Each leg of a motion platform stands on a cardan joint, and this piece closes the belt housing at the leg's foot and passes the leg's whole thrust, up to 19 kN either way, into that joint. Measured from the screw's axis, the housing is 144 mm wide with a round end of 72 mm radius, runs 219 mm to the motor's end, where its corners have a radius of 24 mm, and has side walls 13.5 mm thick and an end wall of 11 mm; a pulley turns 2 mm above the housing's open face. The joint's flange, centred on the same axis, is 104 mm across the housing and 100 mm along it, with four M10 bolts at 78 mm along by 72 mm across that can only be put in from the joint's side, and a conical pilot 3 mm high, 49.7 mm across at its root and 43.7 mm at its tip; 72 are needed a year.

The bolts come from the joint's side and a pulley turns just behind, so there is no room for nuts. The threads must be in the cover itself. In 10 mm of S355 an M10 thread is one diameter long, and a 22 mm bolt through the joint's 12 mm flange ends flush inside.

The flange reaches to 6.5 mm from the side walls, so a push hardly bends the plate. A pull enters at the bolts, 29 mm inside the cover's screws: 9,500 × 29 × 6 / (80 × 10²) = 207 MPa, which S355 stands.

The outline is laser-cut to follow the housing. The pilot's seat, a 44 mm hole opening at 90° to 50 mm, and all the other holes are milled, so they stand true to each other. Nine 6.6 mm holes over the middle of the walls take M6 screws. Two 6.04 mm dowel holes set the cover's position, which keeps the joint in line with the screw.

CAD program (FreeCAD, mm):

```python
"""Housing cover."""

import math
import FreeCAD as App
import Part
from FreeCAD import Vector

CLEAR = {3: 3.4, 4: 4.5, 5: 5.5, 6: 6.6, 8: 9, 10: 11, 12: 13.5, 16: 17.5}  # ISO 273 medium holes
SQUARE_BOLTS = (72, 78)
PILOT_D = 50
PILOT_H = 3
COVER_T = 10
HOUSING_R = 72
HOUSING_CORNER = 24
CAVITY_R = 58.5
CAVITY_END = 61
BELT_PITCH = 8
BELT_TEETH = 67
SCREW_TEETH, MOTOR_TEETH = 36, 24
SCREW_PITCH_R, MOTOR_PITCH_R = (n * BELT_PITCH / math.tau for n in (SCREW_TEETH, MOTOR_TEETH))
BELT_SPARE = BELT_PITCH * BELT_TEETH - math.pi * (SCREW_PITCH_R + MOTOR_PITCH_R)
CENTRES = (BELT_SPARE + math.sqrt(BELT_SPARE ** 2 - 8 * (SCREW_PITCH_R - MOTOR_PITCH_R) ** 2)) / 4
WALL_MIDDLE = (HOUSING_R + CAVITY_R) / 2
COVER_ROW = [(-WALL_MIDDLE * math.cos(math.radians(25)), WALL_MIDDLE * math.sin(math.radians(25))), *[(x, WALL_MIDDLE) for x in (10, 90, 170)]]
COVER_SCREWS = [*[(x, side * y) for side in (-1, 1) for x, y in COVER_ROW], (CENTRES + (HOUSING_R + CAVITY_END) / 2, 0)]
COVER_DOWELS = [(50, WALL_MIDDLE), (130, -WALL_MIDDLE)]
DOWEL_D = 6
DOWEL_PLAY = 0.04


def corners_of(pitch, centre=(0, 0)):
    return [(centre[0] + i * pitch[0] / 2, centre[1] + j * pitch[1] / 2) for i, j in ((1, 1), (-1, 1), (-1, -1), (1, -1))]


def housing_outline(radius, end, corner):
    right = CENTRES + end
    cx, cy = right - corner, radius - corner
    d = corner * math.sqrt(0.5)
    edges = [
        Part.Arc(Vector(0, radius, 0), Vector(-radius, 0, 0), Vector(0, -radius, 0)),
        Part.LineSegment(Vector(0, -radius, 0), Vector(cx, -radius, 0)),
        Part.Arc(Vector(cx, -radius, 0), Vector(cx + d, -cy - d, 0), Vector(right, -cy, 0)),
        Part.LineSegment(Vector(right, -cy, 0), Vector(right, cy, 0)),
        Part.Arc(Vector(right, cy, 0), Vector(cx + d, cy + d, 0), Vector(cx, radius, 0)),
        Part.LineSegment(Vector(cx, radius, 0), Vector(0, radius, 0)),
    ]
    return Part.Face(Part.Wire([e.toShape() for e in edges]))


def holes(points, radius):
    return [Part.makeCylinder(radius, COVER_T + 2, Vector(x, y, -1)) for x, y in points]


COVER_YOKE_SCREWS = corners_of(SQUARE_BOLTS[::-1])

cover = housing_outline(HOUSING_R, HOUSING_R, HOUSING_CORNER).extrude(Vector(0, 0, COVER_T))
cover = cover.cut(Part.makeCone(PILOT_D / 2, PILOT_D / 2 - PILOT_H, PILOT_H))
for tool in (
    holes([(0, 0)], PILOT_D / 2 - PILOT_H)
    + holes(COVER_YOKE_SCREWS, 10 / 2)
    + holes(COVER_SCREWS, CLEAR[6] / 2)
    + holes(COVER_DOWELS, (DOWEL_D + DOWEL_PLAY) / 2)
):
    cover = cover.cut(tool)

result = cover.removeSplitter()
Part.show(result)
```
